A powered hand needs eight of these a year: the last segment of a finger, curled by a rope and straightened by a spring. Datum: its hinge pin, x toward the tip, z toward the back of the hand.

- Hinge pin: 2 mm, fixed in a fork with 9 mm between its cheeks. The cheeks are rounded at 6.4 mm radius.
- It swings 90° toward the palm and ends about 40 mm from the pin.
- The rope, 0.8 mm, comes from the palm side 3 mm off the middle, left on some fingers and right on others. It must wind on a 4.9 mm radius and pulls up to 50 N. Its end sleeve is 2.5 mm across and 1.6 mm long.
- The spring, 2.5 mm across, hooks on a 1.5 mm pin fixed in the fork, 4.2 mm from the hinge at 40° above x. It needs a second such pin near x 17, z −2.
- A 1 mm rubber sleeve lies flush from x 20.5 to 34, under a thin stretched glove.

Rope, spring and pins cross inside a piece 12 mm wide, so I print it in nylon powder, which forms the inner ways without tools reaching in.

A tongue 8.4 mm wide fits the fork with 0.3 mm on each side, and its 4.9 mm round is the rope's winding surface. The hinge hole is 2.3 mm, so the tip turns freely on the fixed pin.

The rope ends in a 2.7 mm pocket in the back. The sleeve presses on 3.8 mm² of nylon, 13 MPa at 50 N. There is a pocket on each side, so one shape serves left and right ropes.

A 3 mm slot along the middle holds the spring, and a curved opening lets the fork's pin sweep through the full 90°. A cross hole at x 17, z −2 takes the spring's other pin.

Outside, the body bends toward the palm and narrows from 12 to 9 mm, with a round end that does not cut the glove. It is 1 mm smaller all round where the rubber lies.

The model, in FreeCAD:

```python
"""Fingertip."""

import math
import FreeCAD as App
import Part
from FreeCAD import Vector

Y = Vector(0, 1, 0)
GLUED = 0.1  # play of a pin that is bonded into nylon
FINGER_RANGE = 90
HEAD_R = 4.9
FINGER_EYE = 6.4
TONGUE_W = 8.4
TONGUE_R = HEAD_R
GROOVE_Y = 3
CORD_HOLE = 1
TIP_CORD = (5.4, -0.6)
TIP_CORD_L = 3
TIP_STOP, TIP_STOP_Y = (2.5, 1.6), 3.4  # a fingertip's grasp pulls 50 N, 13 MPa on this sleeve's nylon seat
ANCHOR_R = 4.2
ANCHOR_ANGLE = 40
HOOK_AT = (17, -2)
HOOK_PIN_D = 1.5
FINGERTIP = [(4, -6, 6, -4.9, 5.6, 2.4), (11, -5.9, 5.9, -5.5, 5.1, 2.4), (19, -5.4, 5.4, -7.1, 2.9, 2.3), (27, -5, 5, -9.3, 0.2, 2.2), (33, -4.8, 4.8, -11.8, -2.6, 2.1), (40, -4.5, 4.5, -13.6, -4.8, 2)]
TIP_DOME, PAD_T, FINGER_PAD = 4.5, 1, (20.5, 34)


def polar(radius, angle):
    return radius * math.cos(math.radians(angle)), radius * math.sin(math.radians(angle))


def tongue_face(near, far, y):
    """A face at y, stretched round two circles (x, radius) on the x axis."""
    (p, r), (q, s) = near, far
    c = (r - s) / (q - p)
    h = math.sqrt(1 - c * c)
    a, b = Vector(p + r * c, y, -r * h), Vector(q + s * c, y, -s * h)
    d, e = Vector(q + s * c, y, s * h), Vector(p + r * c, y, r * h)
    return Part.Face(Part.Wire([
        Part.LineSegment(a, b).toShape(),
        Part.Arc(b, Vector(q + s, y, 0), d).toShape(),
        Part.LineSegment(d, e).toShape(),
        Part.Arc(e, Vector(p - r, y, 0), a).toShape(),
    ]))


def slab(corners, low, high):
    """A face through corners (x, z), carried from low to high along y."""
    points = [Vector(x, low, z) for x, z in corners]
    return Part.Face(Part.makePolygon(points + points[:1])).extrude(Y * (high - low))


def rod(at, way, diameter, length):
    return Part.makeCylinder(diameter / 2, length, Vector(*at), way)


def spline(points, start, end):
    """A cubic spline through points at parameters 0, 1, 2..., with the given derivatives at its ends."""
    n = len(points) - 1
    ratios, slopes = [0], [start]
    for i in range(1, n):
        ratios.append(1 / (4 - ratios[-1]))
        slopes.append(((points[i + 1] - points[i - 1]) * 3 - slopes[-1]) * ratios[-1])
    slopes.append(end)
    for i in range(n - 1, 0, -1):
        slopes[i] = slopes[i] - slopes[i + 1] * ratios[i]
    poles = [points[0], points[0] + start * (1 / 3)]
    for i in range(1, n):
        poles.append(points[i] * 2 - points[i + 1] + (slopes[i] * 2 + slopes[i + 1]) * (1 / 3))
    poles += [points[n] - end * (1 / 3), points[n]]
    curve = Part.BSplineCurve()
    curve.buildFromPolesMultsKnots(poles, [4] + [1] * (n - 1) + [4], [float(k) for k in range(n + 1)], False, 3)
    return curve.toShape()


def section(x, y0, y1, z0, z1, n):
    """The outline across x: y0 to y1 wide at mid-height, z0 to z1 high; n is 2 for an ellipse and more for a fuller one."""
    y, half, mid, edges = (y0 + y1) / 2, (y1 - y0) / 2, (z0 + z1) / 2, []
    for high in (z1 - mid, z0 - mid):
        turns = [k * math.pi / 200 for k in range(201)]
        fine = [(y + half * math.copysign(abs(math.cos(t)) ** (2 / n), math.cos(t)), mid + high * abs(math.sin(t)) ** (2 / n) * (0 < k < 200)) for k, t in enumerate(turns)]
        run = [0.0]
        for a, b in zip(fine, fine[1:]):
            run.append(run[-1] + math.dist(a, b))
        points = [Vector(x, *fine[0])]
        for k in range(1, 12):
            s = run[-1] * k / 12
            i = sum(r <= s for r in run) - 1
            t = (s - run[i]) / (run[i + 1] - run[i])
            points.append(Vector(x, *(a + (b - a) * t for a, b in zip(fine[i], fine[i + 1]))))
        points.append(Vector(x, *fine[-1]))
        way = Vector(0, 0, math.copysign(run[-1] / 12, high))
        edges.append(spline(points, way, way * -1))
    return Part.Wire(edges)


def trends(rows, steps):
    """How fast each size changes at each row, so that curves through the rows never overshoot them."""
    rates = [[(v - u) / h for u, v in zip(a, b)] for a, b, h in zip(rows, rows[1:], steps)]
    return [rates[0], *([2 * p * q / (p + q) if p * q > 0 else 0 for p, q in zip(a, b)] for a, b in zip(rates, rates[1:])), rates[-1]]


def even(rows, count):
    """Rows at even steps, on curves through the given ones."""
    steps = [math.hypot(b[0] - a[0], max(abs(v - u) for u, v in zip(a[1:5], b[1:5]))) for a, b in zip(rows, rows[1:])]
    slopes, out = trends(rows, steps), []
    for i in range(count):
        s, k = i * sum(steps) / (count - 1), 0
        while k < len(steps) - 1 and s > steps[k]:
            s, k = s - steps[k], k + 1
        t, h = s / steps[k], steps[k]
        out.append([(1 + 2 * t) * (1 - t) ** 2 * a + t * (1 - t) ** 2 * h * p + t * t * (3 - 2 * t) * b + t * t * (t - 1) * h * q for a, b, p, q in zip(rows[k], rows[k + 1], slopes[k], slopes[k + 1])])
    return out


def inset(row, wall):
    return (row[0], row[1] + wall, row[2] - wall, row[3] + wall, row[4] - wall)


def tip_rows(wall):
    """The sections of a fingertip with its round end; a negative wall lies outside it."""
    *rows, last = [(*inset(r, wall), r[5]) for r in FINGERTIP]
    before = rows[-1]
    for f in (0.99, 0.9, 0.75, 0.55, 0.35, 0.15):
        t = (last[0] - TIP_DOME + (TIP_DOME - wall) * math.sqrt(1 - f * f) - before[0]) / (last[0] - before[0])
        x, y0, y1, z0, z1, n = (a + (b - a) * t for a, b in zip(before, last))
        rows.append((x, y0 * f, y1 * f, (z0 + z1 - (z1 - z0) * f) / 2, (z0 + z1 + (z1 - z0) * f) / 2, max(n, 2)))
    return rows


def tip_body(wall=0.0):
    return Part.makeLoft([section(*r) for r in even(tip_rows(wall), 30)], True, False, False, 8)


CORD_WAY = Vector(1, 0, 2).normalize()


def tip_stop(side):
    """Where the rope's stop is seated in a fingertip."""
    return Vector(TIP_CORD[0], side * TIP_STOP_Y, TIP_CORD[1]) + CORD_WAY * TIP_CORD_L


pad_zone = Part.makeBox(FINGER_PAD[1] - FINGER_PAD[0], 40, 40, Vector(FINGER_PAD[0], -20, -20))
tongue = tongue_face((0, TONGUE_R), (5, TONGUE_R - 0.6), -TONGUE_W / 2).extrude(Y * TONGUE_W)
tip = tip_body().cut(pad_zone).fuse(tip_body(PAD_T)).removeSplitter()
tip = tip.fuse(tongue).removeSplitter()
for s in (-1, 1):
    tip = tip.cut(rod((0, s * TONGUE_W / 2, 0), Y * s, 2 * FINGER_EYE + 0.6, 5))
tip = tip.removeSplitter()

sweep = [polar(ANCHOR_R + 1.2, a) for a in range(ANCHOR_ANGLE - 15, ANCHOR_ANGLE + FINGER_RANGE + 31, 15)]
tip = tip.cut(slab([(0, 0), *sweep], -50, 50).cut(rod((0, -10, 0), Y, 2 * ANCHOR_R - 2.1, 20)))  # the spring's pin swings here
tip = tip.cut(slab([(-6, -2), (4, -2), (HOOK_AT[0] - 3, -4), (HOOK_AT[0] + 2, -4), (HOOK_AT[0] + 2, 8), (-6, 8)], -1.5, 1.5))  # the spring lies here
tip = tip.cut(rod((0, -10, 0), Y, 2.3, 20))
tip = tip.cut(rod((HOOK_AT[0], -10, HOOK_AT[1]), Y, HOOK_PIN_D + GLUED, 20))
for s in (-1, 1):  # the rope follows the tongue's round, and its stop lies in the back
    low, high = sorted((s * (GROOVE_Y - 0.7), s * (TONGUE_W / 2 + 0.1)))
    groove = Part.makeBox(TIP_CORD[0] + 0.8, high - low, 10, Vector(0, low, -10))
    tip = tip.cut(groove.cut(rod((0, -10, 0), Y, 2 * TONGUE_R - 0.02, 20)))
    tip = tip.cut(rod(tip_stop(s), CORD_WAY * -1, CORD_HOLE + 0.2, TIP_CORD_L + 0.5))
    tip = tip.cut(rod(tip_stop(s), CORD_WAY, TIP_STOP[0] + 0.2, 20))

result = tip.removeSplitter()
Part.show(result)
```
